- Keeps a free-turning guard roller in the middle of its fixed rod, beside a hoist drum. One sits at each end of the roller.
- The rod is 8 mm in diameter. Datum: inner face of the cage plate that holds it.
- A fixed stay fills the rod from 18 to 27.53 mm; the centred roller begins at 77 mm.
- The roller needs about 1 mm of end play in all.
- The drum's flange, 76 mm in radius, turns on an axis 91.2 mm from the rod's.
- End push from the roller is a few newtons. Rain gets in.
- Yearly quantity: 16.

Between stay and roller there is 49.47 mm. A length of 48.97 mm leaves 0.5 mm at each end, which adds up to the 1 mm of play asked for.

The bore is 8.5 mm, so the spacer slides along the rod during assembly. The outside is 13 mm: a wall of 2.25 mm, with end faces broad enough for the roller to rub against. It stays 8.7 mm from the drum's flange (91.2 - 6.5 - 76).

The load is too small to choose the material. Aluminium bar is quick to turn, drill and part off in one set-up, and is anodised against the wet. The outer edges are broken by 0.3 mm.

The model, in CadQuery:

```python
"""Rod spacer, along z. z = 0 is its end at the stay, 27.53 from the cage plate's inner face."""

import cadquery as cq

THICK = 9.53
CLEAR = {3: 3.4, 4: 4.5, 5: 5.5, 6: 6.6, 8: 8.5}
SHORT_SLEEVE = 18
CAGE_GAP = 288
ROLLER_LENGTH = 134
ROD_SPACER_D = 12
ROLLER_PLAY = 1  # along its rod, between the spacers
ROD_SPACER = (CAGE_GAP - ROLLER_LENGTH - ROLLER_PLAY) / 2 - SHORT_SLEEVE - THICK


def bush(bore, d, length, edge=0.3):
    """A plain bush with broken outer edges."""
    return (
        cq.Workplane("XY")
        .circle(d / 2)
        .extrude(length)
        .faces("<Z or >Z")
        .edges()
        .chamfer(edge)
        .cut(cq.Workplane("XY").circle(bore / 2).extrude(length))
    )


result = bush(CLEAR[8], ROD_SPACER_D + 1, ROD_SPACER)
```
